Design the outer bearing plate of a small gear motor for a toy. Datum: the output shaft's axis, and the gear-side face of the motor's mounting plate.

The gears fill the space up to 12.6 mm. Beyond them the shaft has a nylon journal, 4.84 mm across at 20.4 mm and widening inward by 1 degree a side. It turns at 360 rpm. When stalled, a pinion at 24.4 mm pushes it sideways with 17 N.

A steel spindle of 1.5 mm, 7.2 mm to the right of the axis as seen from the pinion, ends between 13.7 and 14.7 mm and needs support. The mounting plate is 1.2 mm thick and has two 1.45 mm holes, 13 mm either side of the axis and 4.1 mm below it. They must set the distance between the plates.

The case is 29.4 mm wide inside, with its floor 5.7 mm below the axis. Its ribs and blocks locate the plate between 12.7 and 14 mm. Its wall, from 19.1 to 20.3 mm, has a 7 mm hole. The case parts at the height of the axis, so each half holds half of that hole. 200,000 a year.

One acetal moulding does four jobs here: bearing, spindle seat, spacer and closing plate. Acetal runs dry against the nylon journal.

The plate is 29.2 × 13.7 mm and 1.2 mm thick, which leaves 0.1 mm between the case's ribs and blocks. A sleeve 7.6 mm long carries the journal out through the case wall. The pinion pushes from beyond the wall, so the bearing reaches as close to it as it can. The bore follows the journal's taper with 0.08 mm of play all round, so the draft that the mould needs costs no fit. Outside, draft makes the sleeve 7.04 mm across at the wall's inner face. The halves of the case close on it there and pinch it by 0.02 mm a side, which still leaves the journal 0.06 mm.

The spindle sits in a blind boss, 2.2 mm deep and 1.53 mm wide. That takes the longest pin, still holds the shortest by 1 mm, and closes off its end.

Two pillars bridge the 12.7 mm to the mounting plate. Their shoulders set the distance, and 1.5 mm spigots press into its 1.45 mm holes, so the gear train holds together before the case is closed.

The model, in build123d:

```python
"""Gearbox. Outer bearing plate of the gears, with two pillars for the motor's mounting plate.
Seen from the pinion, x runs right and y up, and the shaft's axis stands at (0, 9).
z runs outward from this plate's gear-side face, which lies 12.7 mm out from the mounting plate's."""

from math import cos, radians, sin, tan
from build123d import *

PLAY = 0.1
SOCKET_H = 2.1
THIN_WALL = 1.2
AXLE_D = 4.8
ROUND_DRAFT = 1
ROUND_SLOPE = tan(radians(ROUND_DRAFT))
LEAD_IN = 0.2
INNER_WHEEL = (0.4, 26, -0.4, 1)
INNER_PINION = (0.4, 10, 0.4, 0.85)


def polar(length, angle, start=(0, 0)):
    return start[0] + length * cos(radians(angle)), start[1] + length * sin(radians(angle))


def centres(a, b):
    return a[0] * ((a[1] + b[1]) / 2 + a[2] + b[2])


MOTOR_W = 31.8
MOTOR_FLOOR = SOCKET_H + THIN_WALL
OUTPUT_AT = (0, 9)
CLUSTER_AT = polar(centres(INNER_WHEEL, INNER_PINION), 0, OUTPUT_AT)
CAN_TO = 10.4
MOTOR_PLATE_X = CAN_TO + THIN_WALL
OUTPUT_XS = (18, 23.9)
THRUST_COLLAR = 0.3
GEARBOX_X = OUTPUT_XS[1] + THRUST_COLLAR + PLAY
GEARBOX_TOP = 17
SLEEVE_D = 7
JOURNAL_PLAY = 0.08
SPINDLE_D = 1.5
SPINDLE_SEAT = 1.5
SPINDLE_ROOM = 0.7  # beyond the spindle's nominal end, for the longest pin that ISO 2338 allows
PILLARS, SPIGOT_D = ((-13, 4.9), (13, 4.9)), 1.5
LOW = (Align.CENTER, Align.CENTER, Align.MIN)
CUT = Mode.SUBTRACT


def pad(width, length, centre=(0, 0), z=0, radius=0):
    """A level rectangle."""
    with BuildSketch(Plane.XY.offset(z)) as sketch:
        with Locations(centre):
            RectangleRounded(width, length, radius) if radius else Rectangle(width, length)
    return sketch.sketch


def turned(profile):
    """The solid that an outline of (radius, z) corners sweeps about z."""
    with BuildPart() as body:
        with BuildSketch(Plane.XZ):
            Polygon(*profile, align=None)
        revolve(axis=Axis.Z)
    return body.part


SLEEVE_L = MOTOR_W + PLAY - GEARBOX_X
JOURNAL_R, SPINDLE_SEAT_D = AXLE_D / 2 + 0.02, SPINDLE_D + 0.03

reach, spigot = GEARBOX_X - MOTOR_PLATE_X, SPIGOT_D / 2
tip = PLAY - reach - THIN_WALL
pillar = turned([(0, tip), (spigot - LEAD_IN, tip), (spigot, tip + LEAD_IN), (spigot, -reach), (1.15, -reach), (1.3, 0), (0, 0)])
with BuildPart() as piece:
    extrude(pad(MOTOR_W - 2 * THIN_WALL - 0.2, GEARBOX_TOP - MOTOR_FLOOR, (0, (GEARBOX_TOP + MOTOR_FLOOR) / 2)), THIN_WALL)
    with Locations(OUTPUT_AT):
        Cone(SLEEVE_D / 2 + SLEEVE_L * ROUND_SLOPE, SLEEVE_D / 2, SLEEVE_L, align=LOW)
        Cone(JOURNAL_R + JOURNAL_PLAY + SLEEVE_L * ROUND_SLOPE, JOURNAL_R + JOURNAL_PLAY, SLEEVE_L, align=LOW, mode=CUT)
    with Locations(CLUSTER_AT):
        Cone(1.9, 1.8, SPINDLE_SEAT + SPINDLE_ROOM + THIN_WALL, align=LOW)
        Cylinder(SPINDLE_SEAT_D / 2, SPINDLE_SEAT + SPINDLE_ROOM, align=LOW, mode=CUT)
    with Locations(*PILLARS):
        add(pillar)

result = piece.part
```
